- Carries a crawler's drive gearbox and motor, 12 kg together, from the frame.
- Datum: the gearbox's flat underside, directly below its output axis and middle. x is outboard, y forward. The output axis is 72 mm above.
- Gearbox: 103 mm wide, y −72 to 72. Two M8 threads open downward at x ±42.5, y 50. It must shift 1.5 mm either way along x to find its shaft.
- A 110 mm wide, 10 mm thick upright lip joins this part at y −72 and holds the gearbox's rear face.
- Frame: a cross tube's back face at y 97, from 29 mm above the datum to 11 mm below, with its edges rounded to 6 mm, so that it is flat only down to 5 mm below; a side plate's face at x 99, available from y 20 forward. Both are weldable steel.
- Peak loads: 150 N m about the output axis, plus 2.2 kN rearward at that axis.
- Up to 25 mm is free below.
- Mud and rain. 1,000 a year.

The rearward push acts about 77 mm above the shelf's mid-plane, which adds 2,200 × 0.077 = 170 N m to the drive's 150 N m. Together they bend the shelf with 320 N m. Across the two slots 130 mm of width remains, so 10 mm plate sees about 150 MPa. That ignores the help of the side weld. At 5 mm it would see four times as much and yield, so I use 10 mm S235, laser cut.

The shelf is 110 mm wide under the gearbox, to match the lip. From y −15 it widens on one side and meets the side plate from y 25 to y 97. Shelf, cross tube and side plate then form one welded corner, to which the gearbox is bolted. Only the upper half of the shelf's front edge meets the tube's flat. Below it, the tube's rounding leaves a groove that opens to 6 − √(6² − 5²) = 2.7 mm at the shelf's underside. So the edge gets a fillet weld on top, and a weld from below that fills this groove.

The two screw slots are 12 × 9 mm, long across the chassis. An M8 screw can move 2 mm either way in them. The outline is flat, so the part turned over fits the other side.

The part in build123d (millimetres):

```python
"""Gearbox shelf. The origin is on its underside, 10 mm below the brief's datum; the gearbox stands on the face at z = 10. Its wing, on +x, ties gearbox, cross tube and side plate into one corner."""

from build123d import *

CLEAR = {3: 3.2, 4: 4.5, 5: 5.5, 6: 6.6, 8: 9, 10: 11}  # holes for screws
TRACK_X, GEARBOX_X = 375, 231
CROSS_TUBE_YS = (127, 742)
PLATE = 5
THICK_PLATE = 10
BEAM_W, CROSS_TUBE_W = 80, 60
BEAM_FROM = CROSS_TUBE_YS[0] - CROSS_TUBE_W / 2
PLATE_X = TRACK_X - BEAM_W / 2 - PLATE  # the inner side plates' inboard face
BRACKET_W = 110
WING_YS = (-15, 25)  # where the shelf widens to meet the side plate
FOOT_SLOT = 12
BOX_Y = 72
FOOT_X = 42.5
FOOT_Y = 50

half, wing = BRACKET_W / 2, PLATE_X - GEARBOX_X
with BuildPart() as shelf:
    with BuildSketch():
        Polygon((-half, -BOX_Y), (half, -BOX_Y), (half, WING_YS[0]), (wing, WING_YS[1]), (wing, BEAM_FROM), (-half, BEAM_FROM), align=None)
        with Locations((-FOOT_X, FOOT_Y), (FOOT_X, FOOT_Y)):
            SlotOverall(FOOT_SLOT, CLEAR[8], mode=Mode.SUBTRACT)
    extrude(amount=THICK_PLATE)

result = shelf.part
```
